Lockable front of a wall-mounted electrical box, flush with its frame. Datum: centre of the frame opening, on the front face; x towards the hinge, y back.

- Frame faces are at x = ±135.5 and z = ±178. Gaps stay under 2.5.
- It turns on 4 mm pins, top and bottom, at x = 125, y = 6.2, and opens to 122°.
- It shuts against a strip at y = 15, from x = -135.5 to -123.5.
- At full opening, nothing of it may come below x = 115 behind the front face, where an inner cover is drawn out.
- A bought lock, M22 with flats 20 apart, sits at x = -103.5, z = 0, and must not turn in the sheet.
- An M6 earth stud, 12 long, is welded inside.
- It carries its own weight of about 8 N. Indoors. One per box, 30,000 a year.

A tray folded from 0.8 mm steel DC01 is stiff enough for its own weight, and its edges provide the other features. Flanges 15 deep land on the stop strip, hide the stud and carry the 4.2 pivot holes. It is pierced, blanked and folded in press tools.

The face is 266.8 x 351.2, which leaves gaps of 2.1 at the sides and 2.4 above and below. The hinge-side front corner is rounded to 1.6 by the bend and swings at 9.8 from the axis. The frame is 10.5 away. A square corner would swing at 10.4 and rub once painted.

At 122° a full flange would put its heel at x = 113. Cutting the heel back by 3 moves it to 115.5, clear of the cover.

The lock hole is 22.2 with flats 20.2 apart, so the flats take the key's torque. The corners are relieved for folding. This leaves openings of 3.7 x 4.0 at the frame's corners, which miss the 2.5 limit unless they are filled.

The model, in CadQuery:

```python
"""Door, drawn face up: same origin and x as the datum, but y is the datum's z, and z its -y."""

import cadquery as cq

WIDTH = 310
HEIGHT = 395
T = 0.8  # sheet and inside bend radius
BEND = 2 * T  # outside bend radius
BORDER, GAP, SIDE_GAP = 19.5, 2.4, 2.1
JAMB_X, JAMB_Z = WIDTH / 2 - BORDER, HEIGHT / 2 - BORDER
DOOR_W, DOOR_H = 2 * (JAMB_X - SIDE_GAP), 2 * (JAMB_Z - GAP)
DOOR_D, HEEL_RELIEF = 15, 3
PIVOT_X, PIVOT_Y = 125, 6.2
PIVOT_HOLE = 4.2
LOCK_X = -103.5
LOCK_D = 22
LOCK_FLATS = 20
LOCK_PLAY = 0.2


def channel(plane, width, depth, length):
    """A sheet with both edges folded down."""
    x = width / 2
    return (
        cq.Workplane(plane)
        .moveTo(-x, -depth)
        .vLineTo(-BEND)
        .tangentArcPoint((BEND, BEND))
        .hLineTo(x - BEND)
        .tangentArcPoint((BEND, -BEND))
        .vLineTo(-depth)
        .hLineTo(x - T)
        .vLineTo(-BEND)
        .tangentArcPoint((-T, T))
        .hLineTo(BEND - x)
        .tangentArcPoint((-T, -T))
        .vLineTo(-depth)
        .close()
        .extrude(length / 2, both=True)
    )


def tray(width, height, depth):
    """A panel on z = 0 with four edges folded down and relieved corners."""
    return channel("XZ", width, depth, height - 2 * BEND).union(
        channel("YZ", height, depth, width - 2 * BEND)
    )


lock = (
    cq.Workplane("XY")
    .center(LOCK_X, 0)
    .circle((LOCK_D + LOCK_PLAY) / 2)
    .extrude(-T)
    .intersect(
        cq.Workplane("XY")
        .center(LOCK_X, 0)
        .rect(LOCK_FLATS + LOCK_PLAY, LOCK_FLATS + LOCK_PLAY)
        .extrude(-T)
    )
)

pivot = (
    cq.Workplane("XZ")
    .center(PIVOT_X, -PIVOT_Y)
    .circle(PIVOT_HOLE / 2)
    .extrude(DOOR_H / 2, both=True)
)

# the heel is cut back to swing clear of the cover's way
heel = (
    cq.Workplane("XZ")
    .center(DOOR_W / 2 - BEND, -DOOR_D)
    .polyline([(-HEEL_RELIEF, 0), (BEND, 0), (BEND, HEEL_RELIEF), (0, HEEL_RELIEF)])
    .close()
    .extrude(DOOR_H / 2, both=True)
)

result = tray(DOOR_W, DOOR_H, DOOR_D).cut(lock).cut(pivot).cut(heel)
```
